This is the load-bearing member inside each of a delivery robot's two pillars. Datum: its own axis, x across the robot, y rearward, z along the pillar, which leans back by 9 degrees; z = 0 is 330 mm above the floor.
- Steel foot: M6 screws at y = ±16, z = -118 and -82; 5 mm dowels at y = 0, z = -124 and -62.
- Crossbar: M5 at y = 1 and 17, z = 784.
- Tray brackets: two M5 screws, level with each other and 42.8 mm apart, at 343, 523, 613, 703 and 883 mm above the floor.
- Trim covers: locating bosses of about 7 mm at y = 0, z = 110, 365 and 700, which enter 4 mm from the outer side; a 3.5 mm screw from the inner side runs through the core into each.
- The covers leave 28 x 98 mm inside, shared with cables behind the core.
- Load: 75 N sideways at z = 784.
- 6,000 a year, for left and right.

A constant section with many cross holes suits an extrusion, sawn to 932 mm and drilled in a jig. 6063-T6 extrudes cleanly and is strong enough here.

The section is 20 x 60 mm, which leaves 19 mm behind it for cables. Two voids of 8 x 20 mm save a quarter of the metal. Between them stays a solid web 12 mm wide on the middle line, where the dowels reach 11 mm deep and the cover bosses 4 mm. The tray screws and foot screws pass the 6 mm walls beside it.

Sideways bending is the weak direction. 75 N x 866 mm = 65 N m acts at the upper foot screws, where the drilled section has 3,080 mm³: 21 MPa.

The middle cover hole is 7.2 mm and locates the covers. The outer two are 9 mm, because plastic covers shrink and grow more than the core. Every hole goes right through, so the same part serves left and right.

CAD program (CadQuery, mm):

```python
"""Pillar core."""

import math
import cadquery as cq

SIDES = (1, -1)  # the robot's left is +x, its front -y
FAR = 700  # cutters reach this far
LEAN = 9
MAST_Y, MAST_Z = -106, 330
MAST = cq.Location((0, MAST_Y, MAST_Z), (1, 0, 0), -LEAN)
TRAY_Z = 366
TRAY_PITCH = 270
STATIONS = (0, 2, 3, 4, 6)  # heights for three or four trays, in steps of a third of the pitch
STATION_STEP = TRAY_PITCH / 3
STATION_Z = TRAY_Z - 23
STATION_SHIFT = STATION_STEP * math.tan(math.radians(LEAN))
STATION_SCREWS = (1.5, -1.5)
FOOT_BOLTS = (-118, -82)
FOOT_BOLT_Y = 16
DOWEL, FOOT_DOWELS = (5, 16), (-124, -62)  # ISO 2338 m6 in reamed H7 holes: they set each pillar's lean, to 0.5 at the crossbar
CORE = (20, 60)
CORE_VOID = (8, 20)
CORE_VOID_Y = 16
CORE_Z = (-132, 800)
COVER_SCREWS = (110, 365, 700)
COVER_HOLES = (9, 7.2, 9)
BAR_BOLTS = (1, 17)
BAR_BOLT_Z = 784


def tan(degrees):
    return math.tan(math.radians(degrees))


def pillar_y(z):
    """The pillars' middle at a height above the floor."""
    return MAST_Y + (z - MAST_Z) * tan(LEAN)


def station_holes(steps=STATIONS):
    """The tray screws of these stations as (y, z) on the mast."""
    heights = [STATION_Z + k * STATION_STEP for k in steps]
    places = [MAST.inverse * cq.Location((0, pillar_y(z) + s * STATION_SHIFT, z)) for z in heights for s in STATION_SCREWS]
    return [p.toTuple()[0][1:] for p in places]


def holes(plane, d, points, depth=FAR):
    """Drills at these points of a plane, to both sides."""
    return cq.Workplane(plane).workplane(offset=-depth).pushPoints(points).circle(d / 2).extrude(2 * depth)


CORE_FOOT_HOLES = [(s * FOOT_BOLT_Y, z) for z in FOOT_BOLTS for s in SIDES]
CORE_DOWEL_HOLES = [(0, z) for z in FOOT_DOWELS]
CORE_BAR_HOLES = [(y, BAR_BOLT_Z) for y in BAR_BOLTS]

core = (
    cq.Workplane("XY")
    .workplane(offset=CORE_Z[0])
    .rect(*CORE)
    .rarray(1, 2 * CORE_VOID_Y, 1, 2)
    .rect(*CORE_VOID)
    .extrude(CORE_Z[1] - CORE_Z[0])
    .edges("|Z")
    .fillet(2)
)
for d, points in ((6, CORE_FOOT_HOLES), (5, station_holes() + CORE_BAR_HOLES), (DOWEL[0], CORE_DOWEL_HOLES), *[(d, [(0, z)]) for d, z in zip(COVER_HOLES, COVER_SCREWS)]):
    core = core.cut(holes("YZ", d, points))

result = core
```
